We need the coloured cockpit cover for a toy car that also flies. It closes an opening in the top of the body and sits on two cross ribs.

Datum: the ribs' top plane, on the centre line, at the front screw; y runs rearward.
- 1.4 mm tapping screws come up through the ribs at y 0 and 27 and reach 3.6 mm above the datum.
- The opening runs from y -14.8 to 39.5. Its half width is about 3 mm at the front, 8.6 at y -3, 11.5 at y 7, 13.3 at y 18 and 13.1 at y 30, then tapers to 5.6.
- Propellers sweep 16.5 mm above the datum.
- A power switch (top at y -6, z -5.0) and a battery plug (top at y 19.6, z -2.7) are pushed from below with up to 10 N. The cover must back both.

It will meet crashes and sunlight. 100,000 a year.

The cover is seen first and hit often, so I mould it in coloured ABS, which is tough and takes a good surface. Plain ABS fades and turns brittle in sunlight, so the grade must be a UV-stabilised one. The wall is 1 mm, and the hollow runs on into the nose to 1 mm behind its tip. With its first 3.7 mm left solid, the nose would sink.

The outline follows the opening with 0.15 mm to spare all round. The roof rises to about 15.8 mm, under the blades. A band along the middle stands 0.35 mm proud as styling.

Two 3.2 mm bosses stand on the ribs, with 1.1 mm pilot holes 4.2 mm deep, so the screws do not bottom.

Two 2.2 mm posts hang from the roof and stop 0.15 mm above the switch and the plug. The gap keeps them from holding the cover off its ribs. At 10 N a post carries 10/3.8 = 2.6 MPa. Bosses and posts all thicken toward the roof, so the piece leaves a plain two-part mould. Where they join the roof, 1.35 mm thick under the band, they are about 3.4 and 2.4 mm thick, so the band will show sinks over them. It needs a matt texture to mask these, to be judged on the first mouldings.

CAD program (FreeCAD, mm):

```python
"""Canopy, drawn in the car's coordinates: the brief's datum lies at (0, -52, 27)."""

import math
import FreeCAD as App
import Part
from FreeCAD import Vector

THIN = 0.95
DRAFT = 0.7
CANOPY = [(-67, 2.6, 2.5, 28.6, 1.6, 29.0, 29.1), (-63, 5.6, 5.4, 30, 2.4, 31.3, 31.6), (-55, 8.5, 8.3, 30.9, 3.3, 34.8, 35.2), (-45, 11.4, 11.2, 31.6, 4.2, 38.3, 38.8),
          (-34, 13.2, 12.9, 31.8, 5, 40.7, 41.2), (-22, 13, 12.6, 35, 5.5, 41.9, 42.4), (-16, 12.2, 11.8, 36.2, 5.5, 41.9, 42.4), (-11.5, 11.6, 11.2, 35.5, 5.5, 39.8, 40.2)]
CANOPY_PLAN = [(4, -66.7), (18, -60), (18, -26), (5.5, -12.6)]
CANOPY_FOOT = 27
SPINE, SPINE_RISE = [(1.7, -66.3), (3.3, -63.8), (4, -55), (4.9, -45), (5.7, -34), (6.2, -22), (6.2, -16.5), (4.6, -14.6)], 0.35  # the raised band along the canopy
CANOPY_SCREWS_Y = (-52, -25)
PACK_Y = -3
PACK_Z = 8.4
SOCKET = (6, 4.6, 6)
SOCKET_Y = -29.4
SOCKET_Z = 7.2
PLUG = (8, 4.6, 2.6)
PLUG_Z = PACK_Z + SOCKET_Z + SOCKET[2] + 0.1
SWITCH_Y = -58
SWITCH = 5.8
SWITCH_Z = 16.2
PILOT_D = 1.1
BOSS_D = 3.2


def tan(angle):
    return math.tan(math.radians(angle))


def whole(half):
    return [*half, *((-x, *rest) for x, *rest in half[::-1])]


def inset(points, by):
    """A polygon with each side moved inward."""
    turn = math.copysign(1, sum(a[0] * b[1] - a[1] * b[0] for a, b in zip(points, [*points[1:], points[0]])))
    out = []
    for k, p in enumerate(points):
        u = (Vector(*p) - Vector(*points[k - 1])).normalize()
        v = (Vector(*points[(k + 1) % len(points)]) - Vector(*p)).normalize()
        scale = turn * by / (1 + u.dot(v))
        out.append((p[0] - (u.y + v.y) * scale, p[1] + (u.x + v.x) * scale))
    return out


def tiers(points, levels):
    """A solid through (z, inset) levels of one polygon."""
    wires = []
    for z, by in levels:
        corners = [Vector(x, y, z) for x, y in inset(points, by)]
        wires.append(Part.makePolygon(corners + [corners[0]]))
    return Part.makeLoft(wires, True, True)


def post(x, y, d, z0, z1, draft=DRAFT):
    """A round of diameter d at z0 that narrows toward z1."""
    high = z1 - z0
    return Part.makeCone(d / 2, d / 2 - high * tan(draft), high, Vector(x, y, z0))


def along(rows, y):
    """The row at y, on curves that pass through the given rows and never overshoot them."""
    rates = [[(v - u) / (b[0] - a[0]) for u, v in zip(a, b)] for a, b in zip(rows, rows[1:])]
    slopes = [rates[0], *([2 * p * q / (p + q) if p * q > 0 else 0 for p, q in zip(a, b)] for a, b in zip(rates, rates[1:])), rates[-1]]
    k = min(max(sum(r[0] <= y for r in rows) - 1, 0), len(rows) - 2)
    h = rows[k + 1][0] - rows[k][0]
    t = (y - rows[k][0]) / h
    return [(1 + 2 * t) * (1 - t) ** 2 * a + t * (1 - t) ** 2 * h * p + t * t * (3 - 2 * t) * b + t * t * (t - 1) * h * q for a, b, p, q in zip(rows[k], rows[k + 1], slopes[k], slopes[k + 1])]


def bezier(*poles):
    curve = Part.BezierCurve()
    curve.setPoles([Vector(*p) for p in poles])
    return curve.toShape()


def section(rows, y, grow, foot, past):
    """Side, shoulder, flank and crown at y, grown outward by grow."""
    _, w, kx, kz, ex, ez, top = along(rows, y)
    rate = [(b - a) / 0.2 for a, b in zip(along(rows, y - 0.1), along(rows, y + 0.1))]
    up = math.copysign(1, top - foot)
    side, deck = grow * math.hypot(1, rate[1]), grow * math.hypot(1, rate[6])
    steep = math.atan2(abs(ez - kz), kx - ex)
    w, kx, kz = w + side, kx + side, kz + up * deck * math.tan((math.pi / 2 - steep) / 2)
    ex, ez, top = ex + grow * math.tan(steep / 2 + 0.1), ez + up * deck, top + up * deck
    sides = [bezier((s * w, y, foot - up * past), *[(s * kx, y, kz)] * 3, (s * ex, y, ez)) for s in (1, -1)]
    crown = bezier((ex, y, ez), (0, y, 2 * top - ez), (-ex, y, ez))
    base = Part.LineSegment(Vector(-w, y, foot - up * past), Vector(w, y, foot - up * past)).toShape()
    return Part.Wire([sides[0], crown, sides[1], base])


def stations(y0, y1):
    count = max(round((y1 - y0) / 4.5), 6)
    return [y0 + (y1 - y0) * k / count for k in range(count + 1)]


def flowing(rows, y0, y1, grow, foot, past=0.0):
    return Part.makeLoft([section(rows, y, grow, foot, past) for y in stations(y0, y1)], True, False, False, 8)


def canopy_plan(by):
    return tiers(whole(CANOPY_PLAN), [(z, by + (z - CANOPY_FOOT) * tan(DRAFT)) for z in (CANOPY_FOOT - 2, 46)])


def canopy_skin(wall=0.0):
    """The outside, or with wall the room in it, which the plan ends one wall behind the tip of the nose."""
    dome = flowing(CANOPY, CANOPY[0][0] + wall, CANOPY[-1][0], -wall, CANOPY_FOOT, 0.3 if wall else 0.0).common(canopy_plan(wall))
    if wall:
        return dome
    band = tiers(whole(SPINE), [(CANOPY_FOOT + 0.5, 0), (45, 0)])
    return dome.fuse(flowing(CANOPY, CANOPY[0][0], CANOPY[-1][0], SPINE_RISE, CANOPY_FOOT).common(band))


def canopy_room():
    room = canopy_skin(THIN + 0.05)
    for y in CANOPY_SCREWS_Y:
        pilot = Part.makeCylinder(PILOT_D / 2, 4.2, Vector(0, y, CANOPY_FOOT))
        boss = post(0, y, BOSS_D, CANOPY_FOOT, 45, -0.5).cut(pilot)
        room = room.cut(boss).cut(Part.makeBox(4, 4, 1, Vector(-2, y - 2, CANOPY_FOOT - 1)))
    return room


def canopy_props():
    """Two posts that back the power switch and the battery plug against a push from below."""
    return [post(0, y, 2.2, z + 0.15, along(CANOPY, y)[6] - 0.6, -0.5) for y, z in ((SWITCH_Y, SWITCH_Z + SWITCH), (PACK_Y + SOCKET_Y, PLUG_Z + PLUG[2]))]


canopy = canopy_skin().cut(canopy_room())
canopy = canopy.fuse(canopy_props()).removeSplitter()

result = canopy
Part.show(result)
```
